This ring is the fixed half of the ball bearing on which a vehicle's drive wheel steers, and it hangs under a 17 mm mounting plate with a 110 mm bore, held by eight M8 screws on a 146 mm circle, 15 degrees to each side of the plate's four axes. Measured down from the plate's underside, 45 balls of 10 mm run at 17 mm on a 170 mm circle, the turning outer ring around them has a 172 mm bore, a steered face passes at 29 mm, and a motor's 103.7 mm skirt comes down the middle to 25 mm and needs guiding; grease arrives at 77 mm radius on one axis, two 164 x 172 lip seals 2 mm wide keep it in, and the balls go in after the rings are nested. It carries 11 kN upward, 5.5 kN sideways and 1,690 N m of tilt, and 500 are needed a year.

One row of balls must take thrust, side load and tilt, so the track is a pointed arch of 5.2 mm radius that touches each ball at 45 degrees. Along the axis the tilt puts 4 x 1,690 / (0.17 x 45) = 884 N on the worst ball and the thrust 244 N, and the side load puts about 610 N across it. Pressed at 45 degrees, a ball then bears up to (884 + 244 + 610) / sin 45 = 2,460 N at its contacts. That calls for 42CrMo4, turned from a rolled ring, with the track induction-hardened and ground.

Below the plate the ring is 28 mm high, which leaves 1 mm over the steered face. A 4 mm spigot centres it in the plate, and a 104 mm bore through its top guides the skirt. The balls enter through an 11 mm radial hole at 45 degrees, midway between screws, and a cross hole takes the pin that locks its plug. The track is relieved 0.4 mm there, so that no ball is loaded across the hole's edge. A 4 mm hole from the top meets a 3 mm one into the track for the grease. Two grooves hold the seals.

The part in build123d (millimetres):

```python
"""Inner ring, the way up that it hangs: z = 0 is its own underside, 28 mm below the plate's. RING_Z, RACE_Z and PLATE_Z are heights above the floor."""

from math import cos, radians, sin, tan
from build123d import *

RING_Z = 286  # underside of the turning outer ring
RACE_Z = 308  # ball centres
PLATE_Z = 325
PITCH = {3: 0.5, 4: 0.7, 5: 0.8, 6: 1, 8: 1.25, 10: 1.5, 12: 1.75}
TAP_DRILL = {3: 2.5, 4: 3.3, 5: 4.2, 6: 5, 8: 6.8, 10: 8.5, 12: 10.2}
LEAD_IN = 0.8  # chamfer at the mouth of a bore
PILOT_PLAY = 0.08  # of the spigot in the plate's bore


def polar(radius, angle):
    return radius * cos(radians(angle)), radius * sin(radians(angle))


def pinwheel(x, y):
    return [(x, y), (-y, x), (-x, -y), (y, -x)]


MOTOR_SPIGOT = 110
INNER_HOLES = [polar(73, quarter + side * 15) for quarter in range(0, 360, 90) for side in (-1, 1)]
GREASE_AT = (77, 0)
RACE_D = 170
BALL_D = 10
RACE_ARC, RACE_OFFSET = 5.2, 0.13  # gothic arch for four-point contact
RING_RECESS = 10
INNER_Z = RING_Z + RING_RECESS + 1
INNER_D, INNER_BORE, INNER_H, INNER_RACE = 168, 120, PLATE_Z - INNER_Z, RACE_Z - INNER_Z
LIP_GROOVES, LIP_W, LIP_ROOT = (1.5, 18.5), 2, 164
GUIDE_BORE = 104  # for the traction motor's skirt
INNER_SECTION = [(INNER_BORE, 0, 1), (INNER_D, 0, 0.5), *[p for z in LIP_GROOVES for p in ((INNER_D, z), (LIP_ROOT, z), (LIP_ROOT, z + LIP_W), (INNER_D, z + LIP_W))],
                 (INNER_D, INNER_H, 0.5), (MOTOR_SPIGOT - PILOT_PLAY, INNER_H), (MOTOR_SPIGOT - PILOT_PLAY, INNER_H + 4, 1), (GUIDE_BORE, INNER_H + 4, LEAD_IN), (GUIDE_BORE, 22, 0.5), (INNER_BORE, 22, -1)]
INNER_THREAD = 10.5
PLUG_ANGLE = 45
PLUG_D = 11
PLUG_PIN_R = 70
PLUG_PIN = 4
TRACK_RELIEF = 0.4
GREASE_HOLE, GREASE_PIN = 3, 4  # the grease passes through the hollow pin that clocks the ring under the nipple


def path(points):
    """A closed outline as (start, middle of an arc or None, end) pieces, with its corners chamfered or rounded."""
    ends = []
    for before, here, after in zip(points[-1:] + points[:-1], points, points[1:] + points[:1]):
        p, size = Vector(*here[:2]), here[2] if len(here) > 2 else 0
        u, v = (Vector(*before[:2]) - p).normalized(), (Vector(*after[:2]) - p).normalized()
        half = radians(u.get_angle(v)) / 2
        back = size if size >= 0 else -size / tan(half)
        ends.append((p + u * back, p - (u + v).normalized() * size * (1 / sin(half) - 1) if size < 0 else None, p + v * back))
    pieces = [piece for corner, following in zip(ends, ends[1:] + ends[:1]) for piece in (corner, (corner[2], None, following[0]))]
    return [piece for piece in pieces if (piece[0] - piece[2]).length > 1e-6]


def outline(points):
    face = Face(Wire([Edge.make_line(a, b) if middle is None else Edge.make_three_point_arc(a, middle, b) for a, middle, b in path(points)]))
    return face if face.normal_at().Z > 0 else -face


def radii(section):
    return [(d / 2, *rest) for d, *rest in section]


def half_section(section):
    return Plane.XZ * outline(radii(section))


def turned(section):
    with BuildPart() as piece:
        revolve(half_section(section), Axis.Z)
    return piece.part


def disc(d, low, high):
    return turned([(0, low), (d, low), (d, high), (0, high)])


def drill_depth(d, thread):
    return thread + 3 * PITCH[d]


def tapped(d, thread):
    """A blind tapped hole, down from z = 0."""
    core, deep = TAP_DRILL[d], drill_depth(d, thread)
    return turned([(0, 0), (d, 0), (d, -thread), (core, -thread), (core, -deep), (0, -deep - 0.18 * core)])


def raceway(z):
    """The ball track's section at height z: four arcs that touch a ball at 45 degrees."""
    with BuildSketch(Plane.XZ) as track:
        for k, (x, y) in enumerate(pinwheel(RACE_OFFSET, RACE_OFFSET)):
            with Locations((RACE_D / 2 + x, z + y)):
                Circle(RACE_ARC, mode=Mode.INTERSECT if k else Mode.ADD)
    return track.sketch


def ball_way(sunk):
    """A straight way for the balls along the track at +x, so much nearer the axis."""
    return Pos(RACE_D / 2 - sunk, 0, 0) * Rot(90, 0, 0) * disc(BALL_D, -1.5 * BALL_D, 1.5 * BALL_D)


with BuildPart() as ring:
    revolve(half_section(INNER_SECTION), Axis.Z)
    revolve(raceway(INNER_RACE), Axis.Z, mode=Mode.SUBTRACT)
    with Locations((0, 0, INNER_H)):
        with Locations(*INNER_HOLES):
            add(tapped(8, INNER_THREAD), mode=Mode.SUBTRACT)
        with Locations(polar(PLUG_PIN_R, PLUG_ANGLE)):
            Hole(PLUG_PIN / 2)
    with Locations(GREASE_AT):
        add(disc(GREASE_PIN, INNER_RACE - 2, INNER_H), mode=Mode.SUBTRACT)
    for angle, d, start in ((PLUG_ANGLE, PLUG_D, INNER_BORE / 2 - 2), (0, GREASE_HOLE, GREASE_AT[0])):
        with Locations(Pos(0, 0, INNER_RACE) * Rot(0, 0, angle) * Rot(0, 90, 0)):
            add(disc(d, start, INNER_D / 2), mode=Mode.SUBTRACT)
    with Locations(Pos(0, 0, INNER_RACE) * Rot(0, 0, PLUG_ANGLE)):
        add(ball_way(TRACK_RELIEF), mode=Mode.SUBTRACT)

result = ring.part
```
